Four N45 magnet quadrants make a round block, 16 mm across and 4 mm thick, with north and south alternating on the working face. Please design the piece behind them that carries the flux from each pole to its neighbours, so that the pull goes into the sheet and not out of the back.

The block and your piece are glued into a plastic pocket 16.2 mm across. With the pocket's end as zero, the backs of the magnets lie at 2.2 mm, and the glue has to fit in that room too. Everything moves with a light air piston, so spare mass counts. The pocket may see damp, oily air. There is no load beyond the magnets' own pull and the piston's landings. Quantity: 1,000 a year.

Low-carbon steel carries flux well and comes as sheet, so this is a plain disc, laser cut from 2 mm DC01 and zinc plated against damp.

The thickness follows from the flux. Each quadrant has π × 8²/4 = 50 mm² of face and sends half its flux to each neighbour, so 25 mm² of magnet feeds a steel section of 7.9 × 2 = 15.8 mm². The steel therefore sees 1.6 times the density at the magnet's face. It nears saturation, about 2 T, only when that face reaches 1.25 T, and an N45 magnet working across an air gap stays below that.

Two millimetres also leaves 0.2 mm of the room for a glue bed. At 15.8 mm across, the disc drops into the pocket with 0.2 mm all round for epoxy.

The part in CadQuery (millimetres):

```python
"""Backing disc. z = 0 is its face on the magnets' backs, 2.2 mm from the pocket's end; +z points to that end."""

import cadquery as cq

backing_d, backing_t = 15.8, 2

disc = cq.Workplane("XY").circle(backing_d / 2).extrude(backing_t)

result = disc
```
